- Surrounds one propeller of a quadcopter, keeps it off walls and serves as a lifting handle.
- Datum: the rotor's axis; z = 0 is the seat on the yoke.
- Blade corners sweep a radius of 102 mm, with the tips 4 to 8 mm above the seat.
- The yoke has two 8 x 8 mm posts at radius 116 mm, 17° apart, with pilots 5.5 across and 0.8 high. M3 screws reach 8.5 mm above the seat.
- Seen from the rotor, the middle of the outboard edge lies opposite the posts, but 17° to one side on half the arms and 17° to the other on the rest.
- A rubber strip, 4.8 wide and 3.2 high, is bonded on top along about 122° of that edge and needs backing from outside.
- Load: 20 N up at the rim opposite the posts.
- 800 a year, to 40 °C.

At 800 a year a mould pays, above all if one ring serves every arm. So it has four bosses, a pair for each hand, 17° either side of the line opposite the lip.

The ring is 240 mm outside and 224 mm inside, which leaves 10 mm to the blades. It is held at one side, so 20 N reaches the posts as 2.3 N m of twist in each half. A section 8 mm wide and 14 mm high, open underneath, draws from the mould, but an open channel twists easily. A zigzag of 68 ribs braces it. PA6-GF30 adds stiffness.

The walls grow from 1.2 mm at the far rim to 1.9 mm at the posts, under a 1.5 mm roof. Draft is 1° on the walls, and the pockets' corners are rounded to 0.6 mm.

The bosses take long M3 inserts. A lip 3 mm high and 1.5 mm thick backs the rubber strip and ramps down at both ends.

CAD program (build123d, mm):

```python
"""Guard ring. One moulding for all four rotors: the lip lies about +x, and there is a pair of bosses for each hand."""

import math
from build123d import *

CUT = Mode.SUBTRACT
UP = (0, 0, 1)
SIDES = (1, -1)
RING_R = 120
RING_WIDE = 8
RING_HIGH = 14
RING_WALL, RING_ROOT_WALL, RING_ROOF = 1.2, 1.9, 1.5  # open underneath; the walls thicken from the far rim to the posts
RING_RIBS, RIB_SLANT, RIB_HALF, RING_DRAFT = 72, 2, 0.4, 1  # a zigzag of ribs closes the channel against twist; slant and half width in degrees
RIB_SLANT_STEEP = 1.2  # a rib that would end just short of a boss leaves room for the core
RING_FILLET = 0.6  # in all corners of the pockets between the ribs, and at the lip's root
RING_MID = RING_R - RING_WIDE / 2
LIP_HIGH, LIP_WALL, LIP_ARC, LIP_RAMP = 3, 1.5, 61, 5  # arc and ramp in degrees to each side
LIP_TURN = 17  # the middle of each pair of bosses lies so far to one side of the line opposite the lip
POST_ANGLE, POST = 8.5, 8  # a post is as deep as the ring is wide
POST_PILOT = (5.5, 0.8)


def prism(plane, points, depth, both=False, mode=Mode.ADD):
    """Extrudes a polygon along its plane's normal."""
    with BuildSketch(plane, mode=Mode.PRIVATE) as outline:
        Polygon(*points, align=None)
    return extrude(outline.sketch, amount=depth, dir=plane.z_dir, both=both, mode=mode)


def rod(start, way, d, long):
    return Solid.make_cylinder(d / 2, long, Plane(start, z_dir=way))


def polar(radius, angle):
    return radius * math.cos(math.radians(angle)), radius * math.sin(math.radians(angle))


def ring_lean(z):
    return z * math.tan(math.radians(RING_DRAFT))


def lip_ramps(foot):
    """Takes the lip off outside its arc, with a ramp at each end."""
    start, full = (polar(RING_R - 1, a)[0] for a in (LIP_ARC + LIP_RAMP, LIP_ARC))
    prism(Plane.XZ, ((-130, foot), (start, foot), (2 * full - start, foot + 2 * LIP_HIGH), (-130, foot + 2 * LIP_HIGH)), 130, both=True, mode=CUT)


RING_SEAT = POST_PILOT[1] + 0.2


def ring_pockets(inner, roof, bosses):
    """What ribs and bosses leave of a channel between two eccentric cones."""
    wall, off = (RING_ROOT_WALL + RING_WALL) / 2, (RING_ROOT_WALL - RING_WALL) / 2
    outside, inside = (Solid.make_cone(r, r - s * ring_lean(roof), roof, Plane((s * off, 0, 0))) for r, s in ((RING_R - wall, 1), (inner + wall, -1)))
    with BuildPart() as channel:
        add(outside - inside)
        with BuildSketch():
            for k in range(RING_RIBS):
                at = (k + 0.5) * 360 / RING_RIBS
                to_boss = min(abs(at - boss) for boss in bosses)
                slant = (RIB_SLANT_STEEP if 3.5 < to_boss < 5 else RIB_SLANT) * (-1) ** k
                if to_boss > 2.5:
                    Polygon(polar(inner + 0.85, at - slant - RIB_HALF), polar(RING_R - 0.85, at + slant - RIB_HALF),
                            polar(RING_R - 0.85, at + slant + RIB_HALF), polar(inner + 0.85, at - slant + RIB_HALF), align=None)
        extrude(amount=roof + 0.2, taper=-0.5, mode=CUT)
        with BuildSketch():
            for at in bosses:
                with Locations(Location(polar(RING_MID, at), at)):
                    Rectangle(RING_WIDE - 1.6, POST)
        extrude(amount=roof + 0.2, taper=-0.5, mode=CUT)
    return channel.solids()


inner, top, roof = RING_R - RING_WIDE, RING_HIGH + LIP_HIGH, RING_HIGH - RING_ROOF
bosses = [180 + i * LIP_TURN + j * POST_ANGLE for i in SIDES for j in SIDES]
pockets = ring_pockets(inner, roof, bosses)
with BuildPart() as ring:
    with BuildSketch(Plane.XZ) as section:
        Polygon((inner, 0), (RING_R, 0), (RING_R - ring_lean(top), top), (RING_R - ring_lean(top) - LIP_WALL + 0.1, top),
                (RING_R - ring_lean(top) - LIP_WALL, RING_HIGH), (inner + ring_lean(RING_HIGH), RING_HIGH), align=None)
        fillet(section.vertices().sort_by_distance((inner, RING_HIGH, 0))[0], 1)
        fillet(section.vertices().sort_by_distance((RING_R - LIP_WALL, RING_HIGH, 0))[0], RING_FILLET)
    revolve(axis=Axis.Z)
    lip_ramps(RING_HIGH)
    # Pockets with rounded corners, and the bosses' pilot seats and insert holes
    add([pocket.fillet(RING_FILLET, pocket.edges().filter_by(lambda e: e.center().Z > 1)) for pocket in pockets], mode=CUT)
    add([rod((*polar(RING_MID, at), 0), UP, POST_PILOT[0] + 0.4, RING_SEAT) for at in bosses], mode=CUT)
    add([Solid.make_cone(1.97, 1.86, roof, Plane((*polar(RING_MID, at), 0))) for at in bosses], mode=CUT)

result = ring.part
```
